A walking robot's hip has one drive that swings the leg sideways and, below it, one that turns the leg about its length. This link connects their outputs.

Datum: the point where the horizontal sideways axis crosses the vertical leg axis.
- Upper output: faces forward, 46 mm ahead. Eight M5 threads on a 58 mm circle, spigot 20 mm in diameter and 2 high.
- Lower output: faces up, 65 mm below, on the leg axis. Six M4 threads on a 40 mm circle, same spigot.
- The upper drive and its mounting ring fill a radius of 52.5 mm, from 0.5 mm behind the upper output's face; the link swings round them.
- In front of that ring, the drive's carrier has a brow 26 mm wide and 12 mm deep. Its underside is 40 mm above the sideways axis; the link swings under it.
- The thigh begins 0.5 mm under the lower output's face.
- A cable passes through the middle of the upper output.
- Peak load: 178 N m about the sideways axis, or as much about the left-to-right axis.

Quantity: 40 a year.

The link must go from a front face to a face underneath, round a drive, so it is an L: an upright cheek and a foot. I mill it from solid 7075-T6, because a bolted corner would sit exactly where the bending is.

Both legs are 11 mm thick. The foot's top then lies 54 mm under the axis, 1.5 mm clear of the drive's ring. The worst load is 178 N m bending the foot about the left-to-right axis. At the edge of the lower output the foot is 65.6 mm wide: 178,000 / (65.6 × 11² / 6) = 135 MPa. That is well under 7075's yield, while 6061 would leave about half the margin.

The inner corner between cheek and foot has a 2 mm radius, because a walking leg bends it at every step. The drive's rated 82 N m gives 82,000 / (73 × 11² / 6) = 56 MPa there; a sharp corner would at least triple it, to about 170 MPa, and 7075 endures only some 160 MPa in the long run. The radius brings the stress down to about 90 MPa, and still clears the edge of the drive's ring by 0.4 mm.

The cheek is 73 mm wide with a round top, which passes 3.5 mm under the brow, and the foot tapers to a 26.5 mm radius round the lower output. Screw heads are sunk, with 5 mm of metal under the M5 heads and 3 under the M4. Reamed 20 mm holes centre both spigots, and the upper one lets the cable through.

The model, in FreeCAD:

```python
"""Hip roll yoke. From the output of a roll drive round to the output of the drive that turns about z."""

import math
import FreeCAD as App
import Part
from FreeCAD import Vector

CLEAR = {2: 2.4, 2.5: 2.9, 3: 3.4, 4: 4.5, 5: 5.5, 6: 6.6, 8: 9}
HEAD_D = {2: 3.8, 2.5: 4.5, 3: 5.5, 4: 7, 5: 8.5, 6: 10, 8: 13}
SPIGOT_D = 20

LARGE = dict(screws=8, out_pcd=58, out_m=5, out_floor=5)
MEDIUM = dict(screws=6, out_pcd=40, out_m=4, out_floor=3)
HIP_YOKE = dict(first=LARGE, second=MEDIUM, face=46, cheek=11, drop=65, foot=11)
CORNER_R = 2  # inside, between cheek and foot; it clears the edge of the upper drive's ring
X, Y, Z = Vector(1, 0, 0), Vector(0, 1, 0), Vector(0, 0, 1)


def closed(points, arc=None):
    """A face with straight sides through the points; an arc joins the last point to the first."""
    edges = [Part.makeLine(p, q) for p, q in zip(points, points[1:])]
    if arc:
        edges.append(Part.Arc(points[-1], arc, points[0]).toShape())
    else:
        edges.append(Part.makeLine(points[-1], points[0]))
    return Part.Face(Part.Wire(edges))


def circle(pcd, count, z=0, start=90):
    """Places on a bolt circle."""
    angles = [math.radians(start + 360 * k / count) for k in range(count)]
    return [Vector(pcd / 2 * math.cos(t), pcd / 2 * math.sin(t), z) for t in angles]


def hub_holes(s, place, thick):
    """What a link needs for the output of a drive."""
    holes = []
    for p in circle(s["out_pcd"], s["screws"], 0, 180 / s["screws"]):
        holes.append(Part.makeCylinder((HEAD_D[s["out_m"]] + 0.5) / 2, thick - s["out_floor"] + 0.2, p + Z * s["out_floor"]))
        holes.append(Part.makeCylinder(CLEAR[s["out_m"]] / 2, thick + 0.4, p - Z * 0.2))
    holes.append(Part.makeCylinder(SPIGOT_D / 2, thick + 0.4, Vector(0, 0, -0.2)))
    return [h.transformed(place.toMatrix()) for h in holes]


def hub_radius(s):
    return s["out_pcd"] / 2 + s["out_m"] + 2.5


k = HIP_YOKE
face, drop = k["face"], k["drop"]

a, b, y, floor = hub_radius(k["first"]), hub_radius(k["second"]), -face - k["cheek"], k["foot"] - drop

cheek = closed([Vector(-a, y, 0), Vector(-a, y, -drop), Vector(a, y, -drop), Vector(a, y, 0)],
               arc=Vector(0, y, a)).extrude(Y * k["cheek"])

# the foot's sides run from the cheek's edges, tangent to the round end
t = math.atan2(-face, a) + math.acos(b / math.hypot(a, face))
u, v = b * math.cos(t), b * math.sin(t)
foot = closed([Vector(-u, v, -drop), Vector(-a, -face, -drop), Vector(a, -face, -drop), Vector(u, v, -drop)],
              arc=Vector(0, b, -drop)).extrude(Z * (k["foot"] + 2 * CORNER_R))

# down to the foot's top, which leaves the radius against the cheek
x, r = -a - 1, CORNER_R
mid = r - r * math.sqrt(0.5)
space = closed([Vector(x, -face + r, floor), Vector(x, b + 1, floor), Vector(x, b + 1, floor + 3 * r),
                Vector(x, -face, floor + 3 * r), Vector(x, -face, floor + r)],
               arc=Vector(x, -face + mid, floor + mid)).extrude(X * (2 * a + 2))

yoke = cheek.fuse(foot.cut(space)).removeSplitter()

holes = hub_holes(k["first"], App.Placement(Vector(0, -face, 0), App.Rotation(X, 90)), k["cheek"])
holes += hub_holes(k["second"], App.Placement(Vector(0, 0, -drop), App.Rotation()), k["foot"])

result = yoke.cut(holes).removeSplitter()
Part.show(result)
```
